- Job: cushions a steel pin that ends the swing of a robot's turret.
- The pin is 12 mm in diameter and stands 8.5 mm out of the turret's underside. Its centre runs on a radius of 80 mm.
- It meets a steel tooth, 15 mm wide about a radius of 81.5 mm and 5 mm thick at its middle, set at 180°. Each flank is hollowed to an 11 mm radius.
- The pin travels in a round well, 179 mm in diameter about the turret's axis, and its end passes 0.5 mm above the heads of the four screws that hold the tooth.
- The turret must turn freely to 170° each way.
- Load: 3.8 kN when the drive pushes on, 9 kN or more in a crash.
- Outside the sealed room, in paint mist.
- 300 a year.

At 170° the pin's centre is 80 mm x 10° = 14 mm from the tooth's centre. The tooth's flared edge is then about 10.5 mm away. The well's wall is nearer, at 89.5 - 80 = 9.5 mm, so the collar's radius must stay below that. A 16 mm outside diameter leaves over 2 mm at the tooth and over 1 mm at the wall, and contact begins near 172°. It also fits inside the tooth's hollow flank, which spreads the contact over an arc.

The bore is 11.5 mm, stretched 4% onto the 12 mm pin, so it holds by its own grip. Its length is the pin's full 8.5 mm, so no bare steel strikes first. It must not be longer, or it would rub on the screw heads.

That leaves a wall of 2.25 mm. It softens a slow touch but cannot absorb a crash; steel takes that load, and the collar is then replaced. It is a plain length cut from tube, which makes it a cheap spare.

The rubber is FKM type ETP, because NBR is wrong for paint mist. The ketones, esters and aromatics in paint can swell NBR by half its volume or more, and (12 / 11.5)³ = 1.14, so 14% already undoes the stretch that holds the collar. It can then drop off and leave bare steel to strike. FKM type ETP withstands all three. It is dearer, but a collar takes under 2 g.

The model, in build123d:

```python
"""Stop collar, of FKM type ETP, which withstands paint solvents."""

from build123d import *

UP = (Align.CENTER, Align.CENTER, Align.MIN)
STOP_COLLAR = (11.5, 16, 8.5)


def disc(d, start, end, mode=Mode.ADD):
    with Locations((0, 0, start)):
        Cylinder(d / 2, end - start, align=UP, mode=mode)


def make_ring(bore, d, wide):
    with BuildPart() as hoop:
        disc(d, 0, wide)
        Hole(bore / 2)
    return hoop.part


result = make_ring(*STOP_COLLAR)
```
